The flat strip that begins a curved, fluted cabinet door, 510 mm high and 20 mm thick, runs 113 mm from the hinge edge to the first curved stave, whose tongue is 6 mm thick, 5 mm long and centred in the thickness. Measured from the hinge edge and mid-height, two concealed hinges need 35 mm cups, 12 mm deep, at 22.5 mm across and 168 mm up and down, with screws 6 mm further in and 48 mm apart; two battens are screwed on 82 mm across, 188 mm up and down. The door turns about an axis 10 mm in from the edge and 9.5 mm from its back, beside a post 5 mm away, and a hand on its handle can pull a hinge with 290 N. The flutes outside are 3 mm deep, about 14 mm wide and 31.4 mm apart, and must run on evenly; 800 are needed a year.

The strip must hold the hinges and clear the post as it turns. It is acacia with upright grain, run through a moulder in one pass with its flutes and groove, then cut to length and bored.

A square outer corner would swing 14.5 mm from the axis and pass the post with 0.5 mm to spare. Rounding the hinge edge to 6 mm brings this to 12.0 mm and leaves 3.0 mm.

The cup bores are 12.5 mm deep. The nearest flute crosses them, and 20 - 12.5 - 3 = 4.5 mm of wood remains there. Three flutes continue the spacing, the last half a pitch from the joint. The batten screws fall between two flutes, where the wood is full thickness.

The groove is 5.5 mm deep and 6.2 mm wide, which leaves room for glue around the tongue and brings both faces flush.

The part in OpenSCAD (millimetres):

```openscad
// Hinge stile.

$fn = 96;

END_Y = -118;
DOOR_R = 300;
DOOR_T = 20;
DOOR_H = 510;
HINGE_GAP = 5;
HEEL_R = 6;
BOND = 0.2;  // room for glue beside the tongue, both sides together
STILE_W = -END_Y - HINGE_GAP;  // width of the strip
STAVE_A = 6;  // degrees that each curved stave turns, which set the flutes' spacing
TONGUE_T = 6;
GROOVE_D = 5.5;
FLUTE_R = 10;
FLUTE_D = 3;
FLUTE_X = [for (k = [0:2]) STILE_W - (k + 0.5) * DOOR_R * STAVE_A * PI / 180];
BOW_Z = [-188, 188];
BOW_SCREW_X = 82;
HINGE_Z = [-168, 168];
CUP = 35;
CUP_BORE = 12.5;
CUP_X = 22.5;
CUP_SCREWS = [for (z = [-24, 24]) [CUP_X + 6, z]];
PILOT = [2.5, 14.5];
BATTEN_PILOT = [2.5, 14];
eps = 0.01;

module groove() {
    translate([STILE_W, DOOR_T / 2])
        square([2 * GROOVE_D, TONGUE_T + BOND], center = true);
}

module flutes() {
    for (x = FLUTE_X)
        translate([x, DOOR_T + FLUTE_R - FLUTE_D])
            circle(r = FLUTE_R);
}

module outline() {
    hull() {
        for (y = [HEEL_R, DOOR_T - HEEL_R])
            translate([HEEL_R, y])
                circle(r = HEEL_R);
        translate([HEEL_R, 0])
            square([STILE_W - HEEL_R, DOOR_T]);
    }
}

// Holes square to the back
module hole(x, z, d, depth) {
    translate([x, -eps, z])
        rotate([-90, 0, 0])
            cylinder(d = d, h = depth + eps);
}

module stile() {
    difference() {
        linear_extrude(height = DOOR_H, center = true)
            difference() {
                outline();
                groove();
                flutes();
            }

        for (z = HINGE_Z) {
            hole(CUP_X, z, CUP, CUP_BORE);
            for (s = CUP_SCREWS)
                hole(s[0], z + s[1], PILOT[0], PILOT[1]);
        }
        for (z = BOW_Z)
            hole(BOW_SCREW_X, z, BATTEN_PILOT[0], BATTEN_PILOT[1]);
    }
}

stile();
```
